- Housing of a three-finger air gripper: cylinder below, jaw guides above. 300 a year; coolant and grit outside, 8 bar inside.
- Datum: central axis; heights from the robot face. Jaws at 0, 120, 240°.
- Bottom cover: joint at 5.5, pilot 56.4 × 1.2.
- Piston: seal for bore 55; its top reaches 27.3.
- Rod bush: seat 17.04, from 27.6 to 31.
- Jaws: 13.92 wide, heights 31.5 to 51.5; three ribs a side at 35, 41.5 and 48, each 4 high, 2.8 deep, 15° flanks. Outer end 40.8 from the axis, 48.9 open, carrying an adapter 32 across.
- Seal covers: back 44.3 out; spigot 34.5 × 2 and O-ring 37 across, centred at height 38.5.
- Top plate: 1.5 thick, top at 59.5.
- Robot screws: 75 circle, between jaws, M6 from above or M8 from below.
- Air: M5 ports on the flank at 60°, A at height 9.5 and B at 27.6. A leads through the bottom cover to under the piston, B to above it; B also has a riser from the bottom cover. M5 purge port to the guides on the flank at 300°, height 31.2.
- Switches: two, 4 mm, 22 long, in slots on the flanks at 60° and 180°.
- Top gasket: 0.8 thick when squeezed, under the top plate.
- Cover and plate screws: bottom cover six M4, 35 out and 13 to each side of each jaw's middle; seal covers four M4 each, 35 × 31 apart; top plate fifteen M3.
- Bottom cover's dowel: 3 mm, pressed 4.5 into the body, 37 out on the flank at 300° and 10 from its middle, toward the jaw at 0°.
- Accessory seats: three on top, 24.3 out between the jaws, for 8 mm centring sleeves 3 deep over M5 threads.
- Nameplate: 26 × 13 × 0.5, glued into the flank at 300°, centred at height 17.
- Each finger pushes 453 N outward, 40 above height 38.5.

The fingers decide the material: 453 N × 40 mm puts 18 N m into each guide, on narrow ribs that slide. I choose 7075-T6, hard anodised. The cylinder is bored on the lathe and honed after coating; the rest is milled.

Each seal cover's O-ring needs an unbroken face 44.3 mm out, so from 37.5 mm outward a bridge closes the guide above height 52. The guides end inside the body, where no broach can pass through. They are milled, then shaved to 0.04 mm play at each rib flank, with 0.2 mm over the tips for grease. A 0.5 mm lead-in at each mouth helps the jaw in.

The cylinder's mouth is 56.5 mm wide and narrows to 55 mm between heights 6.7 and 8.2, which leads the piston seal in. Above the cylinder a 3.4 mm wall holds the bush.

Between the jaws the body steps back to ledges at 35.5, with scallops of 6 mm radius round the mounting holes to clear the 10 mm heads of M6 screws.

CAD program (CadQuery, mm):

```python
"""Body."""

import math
import cadquery as cq

ARMS = (0, 120, 240)
FLANKS = (60, 180, 300)
PORT_FLANK, BACK_FLANK, NAME_FLANK = FLANKS
EDGE = 0.3  # broken edges and lead-ins
PITCH = {3: 0.5, 4: 0.7, 5: 0.8, 6: 1.0, 8: 1.25}
CORE = {3: 2.5, 4: 3.3, 5: 4.2, 6: 5.0, 8: 6.8}
DRILL_POINT = 0.3  # length of a 118 degree point over its diameter
BASE_D = 93
JAW_FLAT = 42.3
FLANK_FLAT = 43.3
BODY_Z = 5.5
ARM_Z = 18.5
LEDGE_Z = 35.5
TOP_Z = 59.5
JAW_Z = 38.5
ARM_W = 44
ARM_END = 44.3
ARM_CORNER = 0.6
WAIST_R = 5.5
UPPER_FLANK = 37
FLANK_R = 8
SCALLOP_R = 6
SCALLOP_EDGE_R = 1
RIM_W = 2
RIM_EDGE, LEDGE_EDGE = 0.7, 0.4
LEDGE_SWEEP = 28  # degrees to each side, over which a ledge's edge is chamfered
MOUNT_R = 37.5
MOUNT_M, MOUNT_THREAD = 8, 13
PLATE_T = 1.5
GASKET_FITTED = 0.8
LAND_Z = TOP_Z - PLATE_T  # the screws draw the plate down on metal lands
RECESS_Z = LAND_Z - GASKET_FITTED
CHANNEL_W = 3
LAND_END, STAR_LAND_R = 41.8, 7.25
SILL_W = 12  # a land at each arm's end, which backs the seal cover's O-ring
TOP_M = 3
TOP_THREAD = 5.5
TOP_ROW_Y = 13.5
TOP_ROW_X = (23.2, 39.2)
TOP_INNER_R = 15
STAR_R = 24.3  # seats for an accessory such as a pressure star
STAR_THREAD = 10
SLEEVE_D, SLEEVE_DEPTH, SLEEVE_M = 8, 3, 5
BORE_D = 55
MOUTH_D = 56.5
MOUTH_Z, BORE_Z = 6.7, 8.2  # the cone between them leads the piston seal in
ROOF_R = 0.8
PISTON_STROKE = 11.6
FLOOR_Z = 31
BUSH_SEAT_D = 17
PILOT_H = MOUTH_Z - BODY_Z
BASE_M = 4
BASE_THREAD = 8
BASE_SCREW_AT = (35, 13)
CLOCK_PIN_AT = (37, 10)  # on the nameplate's flank
PISTON_Z = BODY_Z + PILOT_H
PISTON_H = 9
PISTON_OVER = 0.3  # left under the roof at the top of the stroke
ROOF_Z = PISTON_Z + PISTON_H + PISTON_STROKE + PISTON_OVER
FACE_RING_DEPTH = 0.75  # for all cords of 1 mm
GUIDE_W = 14
GUIDE_TOP_Z = 52
GUIDE_OPEN_TO = 37.5  # beyond this a bridge closes the guide, for the seals to lie on
GUIDE_END_R, GUIDE_CORNER_R = 5.5, 3
GUIDE_LEAD, GUIDE_EDGE = 0.5, 0.45  # round the guide's mouth, and along its teeth
RIB_Z, RIB_PITCH = 41.5, 6.5
RIB_BASE, RIB_H, RIB_ANGLE = 4, 2.8, 15
RIB_PLAY, RIB_TIP_PLAY = 0.04, 0.2  # at each flank, and over the tip, where it holds grease
JAW_W = GUIDE_W - 0.08
PIN_D = 3
PIN_IN = 4.5
PIN_PRESS_D = PIN_D - 0.02
ADAPTER_ROOM_D, ADAPTER_ROOM_DEPTH = 34.6, 4  # in the body; it also centres the seal cover
COVER_HOLES = (35, 31)
COVER_M = 4
COVER_THREAD = 9
PORT_M, PORT_THREAD, PASSAGE_D = 5, 6, 2.5
PORT_A, PORT_B = (-9, 9.5), (9, ROOF_Z)  # across the flank, height
RISER_A = (29.5, PORT_A[0])  # from port A down to a duct in the bottom cover, which leads under the piston
PASSAGE_A_TO, PASSAGE_B_TO = RISER_A[0], 23.5  # B runs on a little along the cylinder's roof
BASE_PORT_B = (35, PORT_B[0])
RISER_D = 2.2  # joins the base port B to the side port
PORT_SEAT_D = 7.1
PURGE_AT = (-9, 31.2)
PURGE_D, PURGE_TO = 3.3, 12
SWITCH_D, SWITCH_SLOT_W = 4.2, 3
ENTRY_W, ENTRY_R, ENTRY_Z = 4.4, 1.6, (32, 56)  # a switch 22 long is laid in here from the side, and slid down
SWITCH_X, SWITCH_Y = 31.5, 15
ENTRY_X = SWITCH_X - ENTRY_W / 2
SWITCH_SLOTS = ((PORT_FLANK, SWITCH_Y), (BACK_FLANK, -SWITCH_Y))
NAME_W = 26
NAME_H = 13
NAME_R = 3
NAME_Z, NAME_PLAY, NAME_DEPTH = 17, 0.3, 0.6


def turned(angle, x, y=0):
    """The point (x, y) of an arm or flank that faces along angle."""
    c, s = math.cos(math.radians(angle)), math.sin(math.radians(angle))
    return x * c - y * s, x * s + y * c


def about_axis(tool, angle):
    """A tool made for angle 0, turned to an arm or flank."""
    return tool.rotate((0, 0, 0), (0, 0, 1), angle)


def facing(angle, distance):
    """The upright plane of an arm or flank: x across it, y up from the mounting face, z outward."""
    return cq.Plane(origin=turned(angle, distance), xDir=turned(angle, 0, 1), normal=turned(angle, 1))


def level(z):
    """The plane at height z for holes drilled downward."""
    return cq.Plane(origin=(0, 0, z), xDir=(1, 0, 0), normal=(0, 0, 1))


def underside(z):
    """The plane at height z for holes drilled upward; (x, -y) on it lies at (x, y)."""
    return cq.Plane(origin=(0, 0, z), xDir=(1, 0, 0), normal=(0, 0, -1))


def from_below(points):
    return [(x, -y) for x, y in points]


def from_axis(edge):
    return math.hypot(edge.Center().x, edge.Center().y)


TOP_SCREWS = [turned(a, x, y) for a in ARMS for x in TOP_ROW_X for y in (-TOP_ROW_Y, TOP_ROW_Y)] + [turned(a, TOP_INNER_R) for a in FLANKS]
STAR_SEATS = [turned(a, STAR_R) for a in FLANKS]
MOUNT_HOLES = [turned(a, MOUNT_R) for a in FLANKS]
BASE_SCREWS = [turned(a, BASE_SCREW_AT[0], side * BASE_SCREW_AT[1]) for a in ARMS for side in (-1, 1)]
BASE_PORT = turned(PORT_FLANK, *BASE_PORT_B)
RISER = turned(PORT_FLANK, *RISER_A)
CLOCK_PIN = turned(NAME_FLANK, *CLOCK_PIN_AT)
SWITCH_HOLES = [turned(a, SWITCH_X, y) for a, y in SWITCH_SLOTS]
COVER_SCREWS = [(u * COVER_HOLES[0] / 2, JAW_Z + v * COVER_HOLES[1] / 2) for u, v in ((1, 1), (-1, 1), (-1, -1), (1, -1))]
RIB_LEVELS = [RIB_Z + k * RIB_PITCH for k in (-1, 0, 1)]


def drilled_depth(size, thread):
    """A blind hole's full diameter goes two pitches past its thread."""
    return thread + 2 * PITCH[size]


def holes(plane, points, *stages, mouth=0, point=True):
    """Stepped holes down from points on a plane: (diameter, depth) for each stage, a chamfered mouth and the drill's point."""
    first, (last, bottom) = stages[0][0] / 2, stages[-1]
    corners, top = [(0, 0), (first + mouth, 0)], mouth
    for d, depth in stages:
        corners += [(d / 2, -top), (d / 2, -depth)]
        top = depth
    corners.append((0, -bottom - DRILL_POINT * last * point))
    tool = cq.Workplane("XZ").polyline(list(dict.fromkeys(corners))).close().revolve(360, (0, 0, 0), (0, 1, 0)).val()
    return cq.Workplane(plane).pushPoints(points).eachpoint(lambda loc: tool.moved(loc), True)


def tapped(size, thread):
    """The stages of a blind tapped hole."""
    return (size, thread), (CORE[size], drilled_depth(size, thread))


def arm_bars(start, end, width, z, top):
    """A straight bar along each arm."""
    bar = cq.Workplane(origin=(start, 0, z)).box(end - start, width, top - z, centered=(False, True, False))
    bars = bar
    for arm in ARMS[1:]:
        bars = bars.union(about_axis(bar, arm))
    return bars


def base(z, top):
    """A round with flats under the jaws and on the flanks."""
    block = cq.Workplane(origin=(0, 0, z)).circle(BASE_D / 2).extrude(top - z)
    for flat, corners in ((JAW_FLAT, FLANKS), (FLANK_FLAT, ARMS)):
        triangle = cq.Workplane(origin=(0, 0, z)).polyline([turned(a, 2 * flat) for a in corners]).close()
        block = block.intersect(triangle.extrude(top - z))
    return block


def arm_corners(z, top):
    """What the chamfers take off the first arm's outer corners."""
    x, y, over = ARM_END - ARM_CORNER, ARM_W / 2, 1
    return (
        cq.Workplane(origin=(0, 0, z))
        .polyline([(x - over / 2, y + over / 2), (x + 2 * over, y - 2 * over), (x + 2 * over, y + over / 2)])
        .close()
        .extrude(top - z)
        .mirror("XZ", union=True)
    )


def waist(z, top):
    """Between the arms' undersides and the ledges: the arms blend into the round."""
    side = ARM_W / 2
    root = math.sqrt((BASE_D / 2) ** 2 - side**2)
    roots = [turned(a, root, y) for a in ARMS for y in (-side, side)]
    return (
        base(z, top)
        .union(arm_bars(0, ARM_END, ARM_W, z, top))
        .edges("|Z")
        .filter(lambda e: any(math.dist((e.Center().x, e.Center().y), p) < 0.01 for p in roots))
        .fillet(WAIST_R)
    )


def star(z, top, end=ARM_END, inset=0):
    """Three arms with flat flanks between them; inset moves sides and flanks inward."""
    side, flank = ARM_W / 2 - inset, UPPER_FLANK - inset
    root = (flank - side * math.sin(math.radians(FLANKS[0]))) / math.cos(math.radians(FLANKS[0]))
    return (
        cq.Workplane(origin=(0, 0, z))
        .polyline([turned(a, *p) for a in ARMS for p in ((root, -side), (end, -side), (end, side), (root, side))])
        .close()
        .extrude(top - z)
        .edges("|Z")
        .filter(lambda e: from_axis(e) < end)
        .fillet(FLANK_R + inset)
    )


def head(z, top):
    """Above the ledges: a scallop in each flank clears a mounting screw."""
    scallops = cq.Workplane(origin=(0, 0, z)).polarArray(MOUNT_R, FLANKS[0], 360, len(FLANKS)).circle(SCALLOP_R).extrude(top - z)
    return (
        star(z, top)
        .cut(scallops)
        .edges("|Z")
        .filter(lambda e: UPPER_FLANK < from_axis(e) < UPPER_FLANK + 1)
        .fillet(SCALLOP_EDGE_R)
    )


def lands(z, top):
    """What the top plate lies on: an island round each flank's five screws, and a sill at each arm's end."""
    return (
        star(z, top, LAND_END, RIM_W + CHANNEL_W)
        .cut(arm_bars(0, ARM_END, GUIDE_W + 2 * CHANNEL_W, z, top))
        .cut(cq.Workplane(origin=(0, 0, z)).pushPoints(MOUNT_HOLES).circle(SCALLOP_R + CHANNEL_W).extrude(top - z))
        .cut(cq.Workplane(origin=(0, 0, z)).pushPoints(STAR_SEATS).circle(STAR_LAND_R).extrude(top - z))
        .union(arm_bars(LAND_END, ARM_END, SILL_W, z, top))
    )


def rib_half(y):
    """Half the height of a rib's groove at y from the jaw's middle."""
    return RIB_BASE / 2 - (y - JAW_W / 2) * math.tan(math.radians(RIB_ANGLE)) + RIB_PLAY / math.cos(math.radians(RIB_ANGLE))


def guide_section():
    """Corners of a guide's section, with chamfers along its teeth, as (across, height)."""
    root, tip = GUIDE_W / 2, JAW_W / 2 + RIB_H + RIB_TIP_PLAY
    edge = root + GUIDE_EDGE * math.cos(math.radians(RIB_ANGLE))
    groove = [(root, rib_half(root) + GUIDE_EDGE), (edge, rib_half(edge)), (tip, rib_half(tip))]
    side = [(root, FLOOR_Z)]
    for z in RIB_LEVELS:
        side += [(y, z - half) for y, half in groove] + [(y, z + half) for y, half in reversed(groove)]
    side.append((root, GUIDE_TOP_Z))
    return side + [(-y, z) for y, z in reversed(side)]


CYLINDER_SECTION = [
    (0, BODY_Z), (MOUTH_D / 2 + EDGE, BODY_Z), (MOUTH_D / 2, BODY_Z + EDGE), (MOUTH_D / 2, MOUTH_Z), (BORE_D / 2, BORE_Z), (BORE_D / 2, ROOF_Z),
    (BUSH_SEAT_D / 2 + EDGE, ROOF_Z), (BUSH_SEAT_D / 2, ROOF_Z + EDGE), (BUSH_SEAT_D / 2, FLOOR_Z), (0, FLOOR_Z)]


def chamber(z, top):
    """The three guides where they are open to the top."""
    return (
        arm_bars(0, GUIDE_OPEN_TO, GUIDE_W, z, top)
        .edges("|Z")
        .filter(lambda e: from_axis(e) < GUIDE_W)
        .fillet(GUIDE_CORNER_R)
        .edges("|Z")
        .filter(lambda e: from_axis(e) > GUIDE_OPEN_TO)
        .fillet(GUIDE_END_R)
    )


def flank_pocket(flank, centre, width, height, radius, depth):
    """A pocket with round corners, sunk into a flank."""
    pocket = cq.Workplane(facing(0, FLANK_FLAT)).center(*centre).rect(width, height).extrude(-depth).edges("|X").fillet(radius)
    return about_axis(pocket, flank)


# Base, waist and head
body = base(BODY_Z, ARM_Z).faces("<Z").edges().chamfer(EDGE)
body = body.union(waist(ARM_Z, LEDGE_Z)).union(head(LEDGE_Z, TOP_Z))
for arm in ARMS:
    body = body.cut(about_axis(arm_corners(ARM_Z, TOP_Z), arm))
body = body.faces(">Z").edges().chamfer(RIM_EDGE)
flat_edge = (
    cq.Workplane("XZ")
    .polyline([(FLANK_FLAT - LEDGE_EDGE, LEDGE_Z), (FLANK_FLAT, LEDGE_Z - LEDGE_EDGE), (FLANK_FLAT, LEDGE_Z)])
    .close()
    .extrude(ARM_W / 2 - RIM_W, both=True)
)
round_edge = (
    cq.Workplane("XZ")
    .polyline([(BASE_D / 2 - LEDGE_EDGE, LEDGE_Z), (BASE_D / 2 + LEDGE_EDGE, LEDGE_Z - 2 * LEDGE_EDGE), (BASE_D / 2 + LEDGE_EDGE, LEDGE_Z)])
    .close()
    .revolve(2 * LEDGE_SWEEP, (0, 0, 0), (0, 1, 0))
)
for flank in FLANKS:
    body = body.cut(about_axis(flat_edge, flank)).cut(about_axis(round_edge, flank - LEDGE_SWEEP))
body = body.cut(star(RECESS_Z, TOP_Z, ARM_END + 1, RIM_W)).union(lands(RECESS_Z, LAND_Z))

# Cylinder, seat of the rod bush and jaw chamber
cylinder = (
    cq.Workplane("XZ")
    .polyline(CYLINDER_SECTION)
    .close()
    .revolve(360, (0, 0, 0), (0, 1, 0))
    .edges("%CIRCLE")
    .filter(lambda e: abs(e.Center().z - ROOF_Z) < 0.01 and e.radius() > BUSH_SEAT_D)
    .fillet(ROOF_R)
)
body = body.cut(cylinder).cut(chamber(FLOOR_Z, TOP_Z))

# Each arm: toothed guide with its lead-in, room for the adapter, threads for the seal cover
guide = cq.Workplane(facing(0, 0)).polyline(guide_section()).close().extrude(ARM_END)
lead_from = cq.Workplane(facing(0, ARM_END - ADAPTER_ROOM_DEPTH - GUIDE_LEAD)).polyline(guide_section()).close()
lead_to = cq.Workplane(facing(0, ARM_END - ADAPTER_ROOM_DEPTH)).polyline(guide_section()).close().offset2D(GUIDE_LEAD, "intersection")
lead = cq.Workplane(obj=cq.Solid.makeLoft([lead_from.val(), lead_to.val()]))
for arm in ARMS:
    body = body.cut(about_axis(guide, arm)).cut(about_axis(lead, arm))
    arm_face = facing(arm, ARM_END)
    body = body.cut(holes(arm_face, [(0, JAW_Z)], (ADAPTER_ROOM_D, ADAPTER_ROOM_DEPTH), mouth=EDGE, point=False))
    body = body.cut(holes(arm_face, COVER_SCREWS, *tapped(COVER_M, COVER_THREAD)))

# From the top
body = body.cut(holes(level(LAND_Z), TOP_SCREWS, *tapped(TOP_M, TOP_THREAD)))
body = body.cut(holes(level(RECESS_Z), STAR_SEATS, (SLEEVE_D, SLEEVE_DEPTH), *tapped(SLEEVE_M, STAR_THREAD), mouth=EDGE))
body = body.cut(holes(level(LEDGE_Z), MOUNT_HOLES, (CORE[MOUNT_M], LEDGE_Z - BODY_Z), mouth=EDGE, point=False))

# From below
bottom_face = underside(BODY_Z)
body = body.cut(holes(bottom_face, from_below(MOUNT_HOLES), (MOUNT_M, MOUNT_THREAD), point=False))
body = body.cut(holes(bottom_face, from_below(BASE_SCREWS), *tapped(BASE_M, BASE_THREAD)))
body = body.cut(holes(bottom_face, from_below([CLOCK_PIN]), (PIN_PRESS_D, PIN_IN + 1), mouth=EDGE))
body = body.cut(holes(bottom_face, from_below([BASE_PORT]), (PORT_SEAT_D, FACE_RING_DEPTH), (RISER_D, PORT_B[1] - BODY_Z)))
body = body.cut(holes(bottom_face, from_below([RISER]), (PASSAGE_D, PORT_A[1] + 1 - BODY_Z)))
body = body.cut(holes(bottom_face, from_below(SWITCH_HOLES), (SWITCH_D, ENTRY_Z[0] + ENTRY_R - BODY_Z)))

# Flanks: working ports, purge port, nameplate pocket, switch slots
for port, to in ((PORT_A, PASSAGE_A_TO), (PORT_B, PASSAGE_B_TO)):
    body = body.cut(holes(facing(PORT_FLANK, FLANK_FLAT), [port], *tapped(PORT_M, PORT_THREAD), (PASSAGE_D, FLANK_FLAT - to)))
body = body.cut(holes(facing(NAME_FLANK, FLANK_FLAT), [PURGE_AT], *tapped(PORT_M, PORT_THREAD), (PURGE_D, FLANK_FLAT - PURGE_TO)))
body = body.cut(flank_pocket(NAME_FLANK, (0, NAME_Z), NAME_W + 2 * NAME_PLAY, NAME_H + 2 * NAME_PLAY, NAME_R + NAME_PLAY, NAME_DEPTH))
for flank, y in SWITCH_SLOTS:
    slot = cq.Workplane(facing(flank, SWITCH_X)).center(y, LEDGE_Z / 2).rect(SWITCH_SLOT_W, LEDGE_Z).extrude(FLANK_FLAT - SWITCH_X)
    entry = flank_pocket(flank, (y, sum(ENTRY_Z) / 2), ENTRY_W, ENTRY_Z[1] - ENTRY_Z[0], ENTRY_R, FLANK_FLAT - ENTRY_X)
    body = body.cut(slot).cut(entry)

result = body
```
